- Seals the joint between a robot vacuum's fixed dust inlet and its removable bin.
- The fixed side is a flat frame, 87 mm wide and 41 mm high. Its opening is lined by a rubber cuff with a bore of 66 x 15 mm, round-ended, whose edge lies about 0.1 mm below the frame's face.
- The bin's wall stands parallel to the frame, 2.15 mm away. Its inlet is 64 x 13 mm, round-ended, on the same centre.
- The bin drops in from above, sliding past the seal every few days. Its lower edge is chamfered by 1.2 mm.
- Pressure across the joint: 2 kPa at most.
- Dust, hair and crumbs pass through the opening and must find no ledge.

With only 2 kPa to hold and a bin that slides past, the seal should press lightly. Soft foam does that, and a flat ring can be cut from sheet on a steel-rule die, with no mould.

The sheet is 3 mm thick. In the 2.15 mm gap it is squeezed by 0.85 mm, or 28%, which takes up the tolerance of both walls without making the bin hard to insert. The bin's chamfer leads it past the foam.

The ring's opening is 66 x 15 mm, flush with the cuff's bore and 1 mm larger all round than the bin's inlet, so the foam doesn't stand in the airstream. The bin's wall does, though: the dust flows into the bin, and the edge of its 64 x 13 mm inlet stands 1 mm inside the ring all round, a ledge where hair can catch. No change to the ring cures that, so the bin's designer is asked to open the inlet by 1 mm all round, to 66 x 15 mm. Its edge then lies flush with the ring, which is drawn for that size and still bears on the wall over its full width. The rubber flap inside the bin still laps the wider inlet by 1.5 mm. The ring is 4.5 mm wide, so it covers the cuff's edge and still has a broad strip of frame to be glued to. It stays on the frame when the bin comes out.

The part in build123d (millimetres):

```python
"""Inlet gasket."""

import math
from functools import cache
from build123d import *

def polar(radius, angle, centre=(0, 0)):
    return (centre[0] + radius * math.cos(math.radians(angle)), centre[1] + radius * math.sin(math.radians(angle)))


THROAT_HALF = 32
THROAT_Z = (26, 39)
INLET_RISE = 4.5
FRAME_Z = (17, 58)
INLET_GASKET_T = 3


def belt_line(circles, inset=0):
    """The outline that a taut band makes round circles (centre, radius), listed anticlockwise."""
    circles = [(centre, r - inset) for centre, r in circles]
    ways = [math.degrees(math.atan2(b[1] - a[1], b[0] - a[0]) - math.acos((ra - rb) / math.dist(a, b))) for (a, ra), (b, rb) in zip(circles, circles[1:] + circles[:1])]
    with BuildSketch() as outline:
        with BuildLine():
            for k, (centre, r) in enumerate(circles):
                after, r_after = circles[(k + 1) % len(circles)]
                CenterArc(centre, r, ways[k - 1], (ways[k] - ways[k - 1]) % 360)
                Line(polar(r, ways[k], centre), polar(r_after, ways[k], after))
        make_face()
    return outline.sketch


def slot(a, b, width):
    return belt_line([(a, width / 2), (b, width / 2)])


def throat_outline(grow=0, rise=0):
    high, middle = THROAT_Z[1] - THROAT_Z[0], sum(THROAT_Z) / 2 + rise
    return slot((high / 2 - THROAT_HALF, middle), (THROAT_HALF - high / 2, middle), high + 2 * grow)


@cache
def make_inlet_gasket():
    with BuildPart() as gasket:
        with BuildSketch():
            add(throat_outline(5.5, INLET_RISE - FRAME_Z[0]))
            add(throat_outline(1, INLET_RISE - FRAME_Z[0]), mode=Mode.SUBTRACT)
        extrude(amount=INLET_GASKET_T)
    return gasket.part


result = make_inlet_gasket()
```
